The casing of an axial fan at the top of a mast guides the air past an impeller of 284 mm diameter, and is also the frame from which the whole 13.8 kg fan hangs. Along the jet from the tilt axis, an inlet bell made to suit is welded on at −22 mm, two mounting pads are welded to the outside at 0 mm on opposite sides, and six vanes that carry the motor are welded inside; the nozzle's collar, 294.8 mm inside, slips over the outside from 90 mm, has six 4.5 mm holes at 100 mm, at 30 degrees and every 60 from there, and begins to narrow at 112 mm. Tip leakage should be low, every kilogram up there counts against tipping, and 150 are built a year.

A plain cylinder serves both jobs. It is laser cut from 5052 sheet, rolled and seam welded, which needs no tooling. The bore of 288 mm leaves 2 mm round the impeller: small for leakage, yet within reach of a rolled and welded tube.

The wall is 3 mm, because pads, vanes and bell are all welded to it. The outside is then 294 mm, and the nozzle's collar slides over with 0.4 mm a side for paint. In aluminium the cylinder weighs π × 291 × 132 × 3 mm³ × 2.7 g/cm³ = 1.0 kg. Steel of the same thickness would weigh almost three times as much, at the top of the mast.

It runs from −22 mm, where the bell butts on, to 110 mm, just short of the place where the nozzle narrows. Six 3.4 mm pilot holes at 100 mm take 4.2 mm tapping screws, so the nozzle comes off without nuts inside the air path.

The part in OpenSCAD (millimetres):

```openscad
// Barrel.

$fn = 96;

BARREL_D = 294;
BARREL_T = 3;
BARREL_Z = [-22, 110];
SEAM = 0.2;
NOZZLE_SCREW_Z = 100;
NOZZLE_SCREWS = 6;
NOZZLE_PILOT = 3.4;

BARREL_BORE = BARREL_D - 2 * BARREL_T;
NOZZLE_ANGLES = [for (k = [0 : NOZZLE_SCREWS - 1]) 30 + 360 * k / NOZZLE_SCREWS];

eps = 0.01;

// Places children on a plane that looks outward from the z axis.
module radial(angle, r, z) {
    rotate([0, 0, angle])
        translate([r, 0, z])
            rotate([0, 90, 0])
                children();
}

// A hole down from the face at z = 0.
module drill(d, depth) {
    translate([0, 0, -depth])
        cylinder(d = d, h = depth + eps);
}

// Sheet rolled about z, with a gap of so many degrees at the angle at.
module rolled(inside, t, zs, gap, at = 0) {
    rotate([0, 0, at + gap / 2])
        rotate_extrude(angle = 360 - gap, $fn = 360)
            translate([inside / 2, zs[0]])
                square([t, zs[1] - zs[0]]);
}

difference() {
    rolled(BARREL_BORE, BARREL_T, BARREL_Z, 2 * SEAM / BARREL_BORE * 180 / PI, at = 180);  // the seam is welded
    for (angle = NOZZLE_ANGLES)
        radial(angle, BARREL_D / 2, NOZZLE_SCREW_Z)
            drill(NOZZLE_PILOT, 2 * BARREL_T);
}
```
